The moving end of a cable chain needs a support that travels with a machine's head. Build 500 a year.

Datum: the head plate's rear face and the line through its two M4 threads, at x = ±28 mm.
- The chain's end lies flat, 14 mm above the line. The chain is 27 mm wide and runs parallel to the plate, centred 98 mm behind it. Two M3 screws from above hold it, at x = −8, 92 and 104 mm behind the plate.
- A motor's end is 15 mm above the line, over x = ±28.5 and from 9 to 66 mm behind the plate.
- The chain's lower run passes 19 mm below the line. From its end at x = −14 mm the chain runs towards +x, then bends down to that run. With the head at the +x end of its travel, the bend begins at x = 5.5 mm.
- A cover encloses the head, 81.6 mm wide inside.
- Chain and leads load the end with about 3 N; it should sag less than 1 mm.

Only 1 mm separates the chain's floor from the motor above, so the support has to be a thin, flat shelf with nothing standing up from it. A single downward bend makes the flange that meets the head plate. It is laser-cut and folded from 1.5 mm DC01 steel and zinc-plated.

The shelf reaches 111.5 mm, to the chain's far side, and is 72 mm wide at the plate, inside the cover. The rear corner on the +x side is cut away beyond x = 4 mm, where the chain's bend would strike it, which leaves 40 mm under the chain. Even if it were that narrow throughout, 3 N at 98 mm would bend it only 0.4 mm.

The flange is 21 mm high and ends 12 mm above the chain's lower run. Two 4.2 mm holes take M3 clinch nuts pressed in from below, since the sheet is too thin for threads and a loose nut would be hard to hold there.

The part in build123d (millimetres):

```python
"""Chain bracket. y = 0 is the back plate's rear face, z = 0 the shelf that the chain's end lies on."""

import math
from build123d import *

HEAD_X = -44
CLEAR = {3: 3.4, 4: 4.5, 5: 5.5, 6: 6.6}
CLINCH_HOLE = 4.2
BACK_Y = 429
BACK_T = 8
CHAIN_Y = 535
CHAIN_W = 27
CHAIN_START = -256
CHAIN_END = HEAD_X - 14
CHAIN_SCREWS = [(x, y) for x in (CHAIN_START + 21, CHAIN_END + 6) for y in (-6, 6)]
SHELF_SCREWS = (-28, 28)
TRAY_T = 1.5
CUT = Mode.SUBTRACT
FLIP = Rot(180, 0, 0)
ACROSS = {"x": Plane.YZ, "y": Plane.XZ, "z": Plane.XY}
WAYS = {"+x": (1, 0, 0), "-x": (-1, 0, 0), "+y": (0, 1, 0), "-y": (0, -1, 0), "+z": (0, 0, 1), "-z": (0, 0, -1)}


def outline(points):
    """A face through corners (a, b) or (a, b, radius)."""
    ends = []
    for before, corner, after in zip(points[-1:] + points[:-1], points, points[1:] + points[:1]):
        p = Vector(*corner[:2])
        if len(corner) < 3 or not corner[2]:
            ends.append((p, None, p))
            continue
        a, b = (Vector(*before[:2]) - p).normalized(), (Vector(*after[:2]) - p).normalized()
        half = math.acos(a.dot(b)) / 2
        leg = corner[2] / math.tan(half)
        ends.append((p + a * leg, p + (a + b).normalized() * (corner[2] / math.sin(half) - corner[2]), p + b * leg))
    edges = []
    for (start, middle, end), following in zip(ends, ends[1:] + ends[:1]):
        if middle is not None:
            edges.append(Edge.make_three_point_arc(start, middle, end))
        if (following[0] - end).length > 1e-6:
            edges.append(Edge.make_line(end, following[0]))
    return Face(Wire(edges))


def rect(a0, a1, b0, b1, r=0):
    return [(a0, b0, r), (a1, b0, r), (a1, b1, r), (a0, b1, r)]


def prism(points, start, end, axis="z", mode=Mode.ADD, at=Location()):
    """Extrudes an outline along an axis. Its corners are (y, z), (x, z) or (x, y)."""
    way = Vector(WAYS["+" + axis])
    sketch = at * Pos(way * start) * ACROSS[axis].location * outline(points)
    extrude(sketch, end - start, dir=(at * Pos(way)).position - at.position, mode=mode)


def turned(profile, places=(Location(),), mode=Mode.ADD):
    """Revolves corners (radius, z) about the z axis of each place."""
    body = Solid.revolve(Plane.XZ * outline(profile), 360, Axis.Z)
    add([place * body for place in places], mode=mode)


def rod(d, z0, z1, places=(Location(),), mode=Mode.ADD):
    turned(rect(0, d / 2, z0, z1), places, mode)


def facing(way, points):
    """Places whose z axis points out of the face that the points lie on."""
    return [Plane(p, x_dir=(0, 1, 0) if way[1] == "x" else (1, 0, 0), z_dir=WAYS[way]).location for p in points]


def spots(points, z=0, frame=Location(), under=False):
    """Places at height z of a frame, facing up or down."""
    return [frame * Pos(x, y, z) * (FLIP if under else Location()) for x, y in points]


def drilled(places, d, depth):
    rod(d, -depth, 0, places, CUT)


def angle_section(long, high, t):
    """Sheet folded up once, with its outer corner at the origin."""
    return [(0, 0, 2 * t), (long, 0), (long, t), (t, t, t), (t, high), (0, high)]


reach = CHAIN_Y - BACK_Y - BACK_T
with BuildPart() as part:
    prism([(y, -z, *r) for y, z, *r in angle_section(reach + CHAIN_W / 2, 21, TRAY_T)], -36, 36, "x")
    prism([(37, 40), (37, 120), (4, 120), (4, 80, 5)], -2, 0, mode=CUT)
    drilled(facing("-y", [(x, 0, -14) for x in SHELF_SCREWS]), CLEAR[4], TRAY_T)
    drilled(spots([(x - HEAD_X, reach + y) for x, y in CHAIN_SCREWS[2:]]), CLINCH_HOLE, TRAY_T)

result = part.part
```
